Lower cover of a round home robot. Datum: floor and vertical axis; y to the back, mm.

- Hangs under a plate 85 up, from M4 threads at (0, −192), (±174, −84), (±191, 35), (±44, 176).
- The next cover starts 81 up: 420 across, wall 3, rebated inside to 417 across up to 85. Locate it.
- Passes tyres 45 × 140, axles 70 up, at (±155, 0), which rise 9 and sink 5; castors sweeping 87, each in 94 of room, at (±110, 110) and (±66, −142), the front ones' room shifting from −1 to +3 in y.
- Battery opening 128 × 204, corners 48; its hatch, 1 thick, is held by 2.9 × 8 thread-forming screws on 148 × 90.
- Floor sensors 8°, 54° and 118° from the front at radius 195, and 155° at 186, both sides; their lenses span 17 × 5, 57 up.
- Obstacle sensors at ±38° look out radially: slot 13 × 2.5, 68 up; two 5 holes, 15 apart, 59 up.
- Charging cup behind, glued in: wall 2.5, floor 108 × 22 inside, 200 back, 55 up, flaring 14°.

Keep 25 off the floor. 2,000 a year.

A tub with a 3 mm wall, moulded in PC-ABS, takes knocks and needs no finishing. Its floor lies 28 mm up, and its side leans 1 mm over 52 mm, which is the draft.

Seven wells rise from the floor to the plate. Each takes an M4 head in a 10 mm bore and ends in a 3 mm roof with a hole for a brass sleeve, so the screw clamps metal and not plastic. From the side no screw shows.

A thin tongue, 4 mm high, stands on the rim and centres the next cover inside its rebate.

The floor's openings are formed along the mould's own direction. The rear castors get 94 mm holes, and the front ones slots 4 mm longer, as they shift. The narrow sensor slots and the charging cup's seat need slides. The four round sensor holes are drilled afterwards, because they point 38 degrees away from the front slide's travel.

The part in build123d (millimetres):

```python
"""Skirt."""

import functools
import math
from build123d import *

WALL = 3
THIN = 2.5
DRAFT = math.tan(math.radians(1))
BOND = 0.1
BOSS_3 = (6, 2.3)
LIMITER_4 = (4.5, 6)
LIMITER_GRIP = 0.1
BASE_R = 210
SKIRT_Z = 28
SEAM_Z = 80
TONGUE = (1.2, 0.95, 4)
EDGE_ANGLE, EDGE_SLOT, EDGE_SLOT_Z = 38, (13, 2.5), 68  # the skirt's sensor openings, each side of the front: a slot over two holes
EDGE_HOLE, EDGE_PITCH, EDGE_HOLE_Z = 5, 15, 59
DOCK_Z, DOCK_FACE, DOCK = 55, 200, (108, 22)  # recess for the charge contacts
HATCH = (128, 204)
HATCH_R = 48
HATCH_SCREWS = (148, 90)
SKIRT_SCREWS = [(0, -192)] + [(s * x, y) for x, y in ((174, -84), (191, 35), (44, 176)) for s in (-1, 1)]
WHEEL_D, WHEEL_W, TRACK = 140, 45, 310
CASTOR_SWING = 94
CASTOR_SHIFT = (-1, 3)  # of the room for a front castor in the skirt's floor, as its arm swings
BOGIE_X = 104
SPRING_Y = -45
PIVOT_Y = -76
FRONT_CASTORS, REAR_CASTORS, PIVOTS, SPRINGS = ([(s * x, y) for s in (-1, 1)] for x, y in ((66, -142), (110, 110), (BOGIE_X, PIVOT_Y), (BOGIE_X, SPRING_Y)))
PLATE_Z = 85
DROP_PLACES = [(0, 8, 195), (180, 25, 186), (0, 54, 195), (180, 62, 195)]  # pairs in front, behind, and ahead of and behind the drive wheels: heading, angle each way, radius
EDGE_R = 195
DOWN = (Align.CENTER, Align.CENTER, Align.MAX)
DOCK_PANEL = Location((0, DOCK_FACE, DOCK_Z), (90, 180, 0))
DROPS = [Rotation(0, 0, heading + s * angle) * Location((0, -radius)) for heading, angle, radius in DROP_PLACES for s in (-1, 1)]
EDGES = [Rotation(0, 0, s * EDGE_ANGLE) * Location((0, -EDGE_R)) for s in (-1, 1)]
EDGE_HOLES = [place * Location((s * EDGE_PITCH / 2, EDGE_R - BASE_R, EDGE_HOLE_Z), (90, 0, 0)) for place in EDGES for s in (-1, 1)]


def grid(pitch, at=(0, 0)):
    """The four corners of a hole pattern."""
    return [(at[0] + sx * pitch[0] / 2, at[1] + sy * pitch[1] / 2) for sx in (-1, 1) for sy in (-1, 1)]


def turned(profile):
    """A solid about Z from (radius, height) corners."""
    with BuildPart() as solid:
        with BuildSketch(Plane.XZ):
            Polygon(*profile, align=None)
        revolve(axis=Axis.Z)
    return solid.part


def peg(d, z0, z1, slope=DRAFT):
    """A drafted round, d across at z0 and wider toward z1."""
    return turned([(0, z0), (d / 2, z0), (d / 2 + slope * abs(z1 - z0), z1), (0, z1)])


def pad(size, radius, z0, z1, slope=DRAFT):
    """A drafted block with round corners (radius None: round ends), of that size at z0 and wider toward z1."""
    with BuildPart() as block:
        for z, grow in ((z0, 0), (z1, slope * abs(z1 - z0))):
            with BuildSketch(Plane.XY.offset(z)):
                if radius:
                    RectangleRounded(size[0] + 2 * grow, size[1] + 2 * grow, radius + grow)
                else:
                    SlotOverall(size[0] + 2 * grow, size[1] + 2 * grow)
        loft(ruled=True)
    return block.part


def grown(size, by):
    return size[0] + 2 * by, size[1] + 2 * by


def limiter_hole(size):
    """Through a wall that lies about z = 0."""
    return peg(size[1] - LIMITER_GRIP, -1.5 * WALL, 1.5 * WALL, 0)


@functools.cache
def skirt_form(inset):
    """A tub."""
    with BuildPart() as form:
        with BuildSketch(Plane.XZ) as profile:
            Polygon((0, SKIRT_Z + inset), (BASE_R - 1 - inset, SKIRT_Z + inset), (BASE_R - inset, SEAM_Z + inset), (0, SEAM_Z + inset), align=None)
            fillet(profile.vertices().group_by(Axis.Y)[0].sort_by(Axis.X)[-1], 4 - inset)
        revolve(axis=Axis.Z)
    return form.part


def skirt_wells(grow):
    with BuildPart() as wells:
        with Locations(*SKIRT_SCREWS):
            add(peg(10 + 1.6 * grow, PLATE_Z - WALL + grow, SKIRT_Z - 1 + grow))
    return wells.part


def dock_form(inset):
    """The flaring charging cup, its floor on z = 0."""
    wider = 0.75 * (THIN - inset)
    return pad(grown(DOCK, wider), 4 + wider, inset - THIN, 14 + inset, 0.25)


def skirt_moulding():
    inside, (root, tip, high) = BASE_R - WALL, TONGUE
    with BuildPart() as skirt:
        add(skirt_form(0))
        add(skirt_form(WALL), mode=Mode.SUBTRACT)
        add(turned([(inside, SEAM_Z), (inside + root, SEAM_Z), (inside + tip + 0.05, SEAM_Z + high), (inside + 0.05, SEAM_Z + high)]))  # tongue for the next cover
        add(skirt_wells(WALL))
        add(skirt_wells(0), mode=Mode.SUBTRACT)
        with Locations(*[(x, y, PLATE_Z) for x, y in SKIRT_SCREWS]):
            add(limiter_hole(LIMITER_4), mode=Mode.SUBTRACT)
        with Locations(*grid(HATCH_SCREWS)):
            add(peg(BOSS_3[0], SKIRT_Z + 10, SKIRT_Z + 1))
            add(peg(BOSS_3[1], SKIRT_Z + 11, SKIRT_Z - 1, DRAFT / 2), mode=Mode.SUBTRACT)
        with BuildSketch(Plane.XY.offset(SKIRT_Z)):
            RectangleRounded(*HATCH, HATCH_R)
            with Locations(*DROPS):
                RectangleRounded(20, 12, 4)
            with GridLocations(TRACK, 0, 2, 1):
                RectangleRounded(WHEEL_W + 8, WHEEL_D - 10, 6)
            with Locations(*REAR_CASTORS):
                Circle(CASTOR_SWING / 2)
            with Locations(*[(x, y + sum(CASTOR_SHIFT) / 2) for x, y in FRONT_CASTORS]):
                SlotCenterToCenter(CASTOR_SHIFT[1] - CASTOR_SHIFT[0], CASTOR_SWING, rotation=90)
        extrude(amount=WALL + 0.5, both=True, mode=Mode.SUBTRACT)
        with BuildSketch(Plane.XZ.offset(150)):
            with Locations(*[(s * (BASE_R - WALL / 2) * math.sin(math.radians(EDGE_ANGLE)), EDGE_SLOT_Z) for s in (-1, 1)]):
                SlotOverall(*EDGE_SLOT)
        extrude(amount=30, mode=Mode.SUBTRACT)
        add(DOCK_PANEL * dock_form(-BOND), mode=Mode.SUBTRACT)
    return skirt.part


with BuildPart() as skirt:
    add(skirt_moulding())
    with Locations(*EDGE_HOLES):  # drilled along each obstacle sensor's line of sight
        Cylinder(EDGE_HOLE / 2, 2 * WALL, align=DOWN, mode=Mode.SUBTRACT)

result = skirt.part
```
